- Two of these carry a sweeping bar forward under a router's gantry beam, from air cylinders on the beam's back.
- Datum: plane of the beam's rear face, underside of the cylinder's moving plate, middle of the cylinder.
- Moving plate: 88 mm wide, from 2 to 43 mm behind the datum, with M8 threads 14 mm to each side, 10 and 35 mm behind.
- Bar: steel tube, 50 mm square, wall 4 mm, corners rounded to 8 mm. Its rear face is 214 mm ahead and its middle 15 mm below.
- Room: the beam's underside is 77 mm above; boards pass 50 mm below.
- Loads on each arm: 483 N upward at the bar's rubber lip, 268 mm ahead, if it is set too low; 270 N rearward while sweeping.
- Wood dust. 300 a year.

This is a short cantilever, so a plain bar will do: S235 flat, 80 x 15, sawn to 259 and drilled. It can be welded straight to the steel bar.

The worst bending is at the front edge of the cylinder's plate, 270 from the lip: 483 x 270 = 130 N m. The section modulus is 80 x 15² / 6 = 3000 mm³, which gives 43 MPa against a yield of 235. The tip gives by about 0.7 mm, which a rubber lip forgives.

Lying flat under the moving plate, the arm takes only 15 of the 50 mm above the boards. Its front end butts against the upper half of the bar's rear face, on the flat between the rounded corners, with 80 mm of width to weld. At the rear it runs 2 past the plate.

Four 9 mm holes clear the M8 screws.

The model, in CadQuery:

```python
"""Pusher arm. y runs to the rear from the beam's rear face; z = 0 is the underside of the cylinder's body, 14 above the brief's datum."""

import cadquery as cq

CLEAR = {3: 3.4, 4: 4.5, 5: 5.5, 6: 6.6, 8: 9, 10: 11, 12: 13.5}
GANTRY_Y = 3070
BEAM = (200, 300, 12, 24)
BEAM_REAR = GANTRY_Y + BEAM[0] / 2
PUSHER = (50, 50, 4, 8)
PUSHER_FRONT, PUSHER_FACE_T = 2890, 8  # two arms carry the bar forward under the beam
WIPER_T = 8
PUSHER_Y = PUSHER_FRONT + PUSHER_FACE_T + WIPER_T + PUSHER[0] / 2
PUSHER_BODY = (90, 45, 190)
PUSHER_ARM = (80, 15)
PUSHER_PLATE_T = 12
PUSHER_PLATE_Z = -PUSHER_PLATE_T - 2
ARM_SCREWS = [(x, y) for x in (-14, 14) for y in (10, 35)]

w, t = PUSHER_ARM
arm_front = PUSHER_Y + PUSHER[0] / 2 - BEAM_REAR

arm = (
    cq.Workplane("XY", origin=(0, arm_front, PUSHER_PLATE_Z - t))
    .box(w, PUSHER_BODY[1] - arm_front, t, centered=(True, False, False))
    .faces(">Z")
    .workplane(origin=(0, 0, PUSHER_PLATE_Z))
    .pushPoints(ARM_SCREWS)
    .hole(CLEAR[8])
)

result = arm
```
